Upright of a parcel robot, between its base and a head that carries 15 kg with the parcel.

- Datum: the tube's lower end; x points fore and aft.
- Foot: stands 4 mm deep in a steel plate bored 85.6. A welded flange, bored 85.4, sits from 4 to 12 mm.
- Top: a plug, made to suit the tube's bore, is welded on at 787 mm.
- Four gussets are welded on at each end, on the diagonals.
- Three cables of up to 5 mm run inside. Fitters must reach them from front and back, around 275 and 570 mm up; the access must close flush.
- Worst load: 100 N sideways at 846 mm. The head should sway less than 1 mm.
- Indoors, in plain sight. Yearly need: 500.

The plates at the foot call for an 85 mm outside diameter, which leaves the wall to choose. With 3 mm the section modulus is 15,300 mm³. The worst push makes 83 N m just above the flange, or 5.4 MPa, and the head moves about 0.4 mm. Welding softens the aluminium, but at that stress it does not matter.

6063-T6 comes as drawn or extruded tube and welds well. An extruded tube of this size may run half a millimetre or more over size and jam in the flange's 85.4 mm bore, so drawn tube is ordered, at most 85.3 mm across anywhere. The piece is sawn to 787 mm, slotted on the mill, and coated after welding.

Cable access is by four slots, two in front and two behind, each 6 mm wide and 196 long. Around each, a flat seat 10 × 200 is milled 1.7 mm below the crest. It takes a 1.5 mm cover strip, flush within 0.2 mm. All slots end more than 100 mm from the tube's ends, and face between the gussets.

The model, in build123d:

```python
"""Column tube. z counts from the floor: the tube's lower end, the brief's datum, lies at z = 125."""

from math import cos, radians, sin
from build123d import *

COLUMN_D = 85
COLUMN_WALL = 3
STRIP_Z, STRIP_L, STRIP_W, STRIP_T = (400, 695), 200, 10, 1.5  # slots through which the harness is pulled, and their covers
STRIP_SLOT_W = 6
FLANGE_Z = 129
COLUMN_PILOT = 4  # the tube's end stands this deep in the steel plate at the foot
NECK_T = 6
PLUG_RIM = 6
HEAD_Z = 924


def polar(r, angle):
    return r * cos(radians(angle)), r * sin(radians(angle))


def facing(r, angle, z, lean=0):
    """A plane on a round wall: z outward, x level, y upward."""
    return Plane(origin=(*polar(r, angle), z), x_dir=(*polar(1, angle + 90), 0), z_dir=(*polar(cos(radians(lean)), angle), sin(radians(lean))))


NECK_Z = HEAD_Z - NECK_T
COLUMN_Z = (FLANGE_Z - COLUMN_PILOT, NECK_Z - PLUG_RIM)
STRIP_SEAT = COLUMN_D / 2 - STRIP_T - 0.2

with BuildPart() as tube:
    with BuildSketch(Plane.XY.offset(COLUMN_Z[0])):
        Circle(COLUMN_D / 2)
        Circle(COLUMN_D / 2 - COLUMN_WALL, mode=Mode.SUBTRACT)
    extrude(amount=COLUMN_Z[1] - COLUMN_Z[0])
    for width, floor in ((STRIP_W, STRIP_SEAT), (STRIP_SLOT_W, 30)):
        with BuildSketch(*[facing(floor, angle, z) for angle in (0, 180) for z in STRIP_Z]):
            SlotCenterToCenter(STRIP_L - STRIP_W, width, rotation=90)
        extrude(amount=20, mode=Mode.SUBTRACT)

result = tube.part
```
